A cable ends here: the part takes 250 A from an M10 lug to a contact post inside an open switch. Yearly need: 60,000. Measure from the midpoint between its two clamp screws, y toward the cable.
- Clamp screws: M6 at y = ±8, through the part and the post above it.
- The post's foot covers 28 x 20 mm about the datum, with a 14 wide tongue to y = ±15.
- It lies in an insulator's bed, 25.2 wide from y = −10.1 to 20 and 3 deep. Behind that, a channel 14.2 wide runs on to y = −20.
- The lug, up to 25 wide, bolts on at y = 35. Its face must be 2 to 6 above the bed's floor.
- The lug pulls with up to 200 N away from the bed; its bolt is tightened to 30 N m.
- Indoors, 65 K rise at most.

A flat bar does the whole job, so I pierce and blank it from half-hard copper strip and tin it against tarnish at the bolted joints.

At 25 x 4 mm the section is 100 mm², or 2.5 A/mm² at 250 A, and 3.3 beside a clamp screw. The 4 mm also puts the lug's face in the middle of its allowed height. The full width fills the bed with 0.2 mm of play, so the bed's sides resist the bolt's torque.

The wide part ends at y = −10, where the inner screw hole would break through its edge. A 14 mm tongue runs on to y = −15 and leaves 3.9 mm of copper round that hole.

A 200 N pull acts 27 mm from the nearer screw: 5.4 N m on a section modulus of 50 mm³ gives 108 MPa, about half of yield. The 11 mm lug hole keeps 5 mm to the end.

The part in OpenSCAD (millimetres):

```openscad
// Terminal.

$fn = 96;
eps = 0.01;

M6_FIT = 6.2;
TONGUE_W = 14;
POST_SCREW_PITCH = 16;
// for a cable lug M10
TERMINAL_W = 25;
TERMINAL_HOLE = 11;
TERMINAL_Y = 35;
TERMINAL_END = 45.5;
TERMINAL_R = 3;
COPPER_T = 4;
COPPER_R = 2;
LEAF_W = 20;

module end_foot() {
    hull()
        for (y = [-1, 1] * POST_SCREW_PITCH / 2)
            translate([0, y]) circle(d = TONGUE_W);
}

// A bar that lies in the insulator's bed, with a tongue in its channel.
module copper_bar(end) {
    difference() {
        offset(r = -COPPER_R) offset(delta = COPPER_R)
            union() {
                translate([-TERMINAL_W / 2 + TERMINAL_R, -LEAF_W / 2 + TERMINAL_R])
                    offset(r = TERMINAL_R)
                        square([TERMINAL_W - 2 * TERMINAL_R, end + LEAF_W / 2 - 2 * TERMINAL_R]);
                end_foot();
            }
        for (y = [-1, 1] * POST_SCREW_PITCH / 2)
            translate([0, y]) circle(d = M6_FIT);
    }
}

module terminal() {
    difference() {
        linear_extrude(COPPER_T) copper_bar(TERMINAL_END);
        translate([0, TERMINAL_Y, -eps])
            cylinder(d = TERMINAL_HOLE, h = COPPER_T + 2 * eps);
    }
}

terminal();
```
